The load platform of our folding trolley turns on a 5 mm rod between two uprights whose inner faces are 234.1 mm apart, with 1.8 mm for washers on each side. Datum: that rod, x forward.

It carries 40 kg. In the worst case the sides share 40 Nm of bending, about 165 mm ahead of the rod.

- A stand 195.2 mm wide is riveted inside it at x = 266 with 5 mm rivets, again with 1.8 mm gaps. The stand's knees stop under the front corners, at about x = 304.
- Two elastic-cord hooks grip the front edge and fit a round 15.9 mm bar.
- Two wire wings have 4 mm pins that enter the front edge from behind, 47 mm either side of the middle, and reach x = 332.
- A 12.7 mm cross tube, welded between its sides at x = 53, takes the wings' rear pins. A 42 mm stub of 6.35 mm rod, on which the folded wings lie, is welded under the middle of the front edge.
- With a 3 mm plug on each, its rear ends stop the folded handle at x = -22.

It is used in the rain. 100,000 a year.

The hooks want a round 15.9 mm front bar, and both hinges want straight parallel sides. A flat U of one tube gives all of that. It is S355 steel, CNC bent, drilled in a jig, and powder coated once the cross tube and the stub are welded on.

Each side takes 20 Nm. A 1.5 mm wall has a modulus of 223 mm³, so the stress is about 90 MPa. The thick wall also gives the rivets and wing pins more metal to bear on.

The sides are centred 107.3 mm from the middle, which leaves the washer gaps both outside and inside. The nose is centred at x = 326. Its 42 mm corner bends curve in over the stand's knees and form their stop. They begin 18 mm ahead of the stand's rivet holes.

The wing holes are 4.5 mm, through the inner wall only, so the pins end inside the tube. The tails run 19 mm behind the rod to meet the handle.

The part in FreeCAD (millimetres):

```python
"""Platform."""

import FreeCAD as App
import Part
from FreeCAD import Vector

TUBE = 15.875
TUBE_BEND = 42
PLATFORM_WALL = 1.5
ROD_HOLE = 5.5
RIVET_HOLE = 5.3
WIRE_HOLE = 4.5
WASHER = 1
PIVOT_GAP = WASHER + 0.8  # the wave washer takes up coat and play, and its friction keeps the cart open or folded
FRAME_Y = 125
INNER_Y = FRAME_Y - TUBE - PIVOT_GAP  # legs of the handle, sides of the platform
NOSE_X = 326
PLATFORM_TAIL = 19
WING_Y = 47
STAND_X = 266

X = Vector(1, 0, 0)
Y = Vector(0, 1, 0)
Z = Vector(0, 0, 1)


def platform_path():
    bend_x = NOSE_X - TUBE_BEND
    bend_y = INNER_Y - TUBE_BEND
    return Part.Wire([
        Part.makeLine(Vector(-PLATFORM_TAIL, -INNER_Y, 0), Vector(bend_x, -INNER_Y, 0)),
        Part.makeCircle(TUBE_BEND, Vector(bend_x, -bend_y, 0), Z, -90, 0),
        Part.makeLine(Vector(NOSE_X, -bend_y, 0), Vector(NOSE_X, bend_y, 0)),
        Part.makeCircle(TUBE_BEND, Vector(bend_x, bend_y, 0), Z, 0, 90),
        Part.makeLine(Vector(bend_x, INNER_Y, 0), Vector(-PLATFORM_TAIL, INNER_Y, 0)),
    ])


def sweep_circle(radius):
    profile = Part.Wire([Part.makeCircle(radius, Vector(-PLATFORM_TAIL, -INNER_Y, 0), X)])
    return platform_path().makePipeShell([profile], True, False)


platform = sweep_circle(TUBE / 2).cut(sweep_circle(TUBE / 2 - PLATFORM_WALL))
for x, d in ((0, ROD_HOLE), (STAND_X, RIVET_HOLE)):
    platform = platform.cut(
        Part.makeCylinder(d / 2, 3 * INNER_Y, Vector(x, -1.5 * INNER_Y, 0), Y)
    )
for y in (-WING_Y, WING_Y):  # for the wings, inner wall only
    platform = platform.cut(
        Part.makeCylinder(WIRE_HOLE / 2, TUBE, Vector(NOSE_X - TUBE, y, 0), X)
    )

result = platform
Part.show(result)
```
